A connecting rod shakes a concrete levelling board to and fro from a crank mounted well above it. This part joins the rod to the board.

- Board: hollow section with a 5 mm wall, its corners rounded to 10 mm. Its top is the datum. A 12 mm thick strip on it ends in a long edge, 15 mm in from the board's side. The part stands against that edge and is welded to strip and board.
- The rod's pin screws in with an M16 thread, 384 mm above the datum.
- Stroke 30 mm, 140 a minute. The rod pushes and pulls along the board with up to 8 kN.
- A fixed beam passes 5 mm inside the strip's edge, from 104 to 264 mm above the datum.
- Above it, the part moves in a slot 160 mm long and 30 mm wide, which also starts 5 mm inside the strip's edge.
- Twelve a year.

8 kN at 384 mm makes 3.1 kN m at the board, to and fro 140 times a minute. The thin wall below is the weak point.

On a foot 110 mm long, the ends would press and pull with 28 kN. I stretch the foot to 320 mm, which brings that down to about 10 kN. It slopes from 20 mm high at its tips to 96 mm, and a radius of 30 mm leads it into the part's sides at 118 mm, so the load flows out gradually.

The part is one flat plate, laser cut from 20 mm S355. Against the strip, only 5 mm of its thickness rest on the board's flat top, and 5 mm reach past the board's side. The outer weld has to fill the groove over the rounded corner. Flat, it slips past the fixed beam and has 5 mm on each side in the slot. Above the foot it tapers to an eye of 28 mm radius. At the top of the foot it is about 93 mm wide and sees some 73 MPa. If slope and side met there in a sharp inner corner, it could more than double that stress, and at 140 reversals a minute a crack can start from it. The radius of 30 mm in both corners keeps the peak near 100 MPa. The M16 thread uses the full 20 mm.

CAD program (CadQuery, mm):

```python
"""Drive lug. Its long foot spreads the rod's reversing moment over the board's thin wall.

The origin lies on the pin's axis and y points up, so the board's top is at y = -384. The face at z = 0 stands against the strip."""

import math
import cadquery as cq

CARRIER_H = 160
CARRIER_Z = 1810
CARRIER_TOP = CARRIER_Z + CARRIER_H / 2
BOARD_H = 100
BOARD_BOTTOM = 1520
BLADE_T = 6
BOARD_TOP = BOARD_BOTTOM + BLADE_T + BOARD_H
THROW = 15
CRANK_RISE = 90
DRIVE_PLATE_T = 15
CRANK_Z = CARRIER_TOP + DRIVE_PLATE_T + CRANK_RISE
DRIVE_LUG_W = 110
DRIVE_LUG_H = CRANK_Z + THROW - BOARD_TOP
DRIVE_LUG_T = 20
DRIVE_FOOT = [(160, 0), (160, 20), (40, 110)]  # half of the foot's outline, from the middle of its underside
FOOT_RADIUS = 30  # in the inner corners between foot and sides, against cracks


def polar(radius, degrees):
    return radius * math.cos(math.radians(degrees)), radius * math.sin(math.radians(degrees))


def symmetric(half):
    """An outline from its right half."""
    return half + [(-x, y) for x, y in reversed(half)]


def lug(radius, base, height):
    """An eye at the origin on a straight foot that lies height below it."""
    touch = math.degrees(math.acos(radius / math.hypot(base / 2, height)) - math.atan2(height, base / 2))
    x, y = polar(radius, touch)
    return (
        cq.Workplane("XY")
        .moveTo(-base / 2, -height)
        .lineTo(base / 2, -height)
        .lineTo(x, y)
        .threePointArc((0, radius), (-x, y))
        .close()
    )


foot = (
    cq.Workplane("XY", origin=(0, -DRIVE_LUG_H, 0))
    .polyline(symmetric(DRIVE_FOOT))
    .close()
    .extrude(DRIVE_LUG_T)
)

result = (
    lug(28, DRIVE_LUG_W, DRIVE_LUG_H)
    .extrude(DRIVE_LUG_T)
    .union(foot)
    .edges("|Z")
    .sort(lambda e: e.Center().y)[-4:-2]  # the two corners next below the eye
    .fillet(FOOT_RADIUS)
    .faces(">Z")
    .workplane(origin=(0, 0, 0))
    .hole(16)
)
```
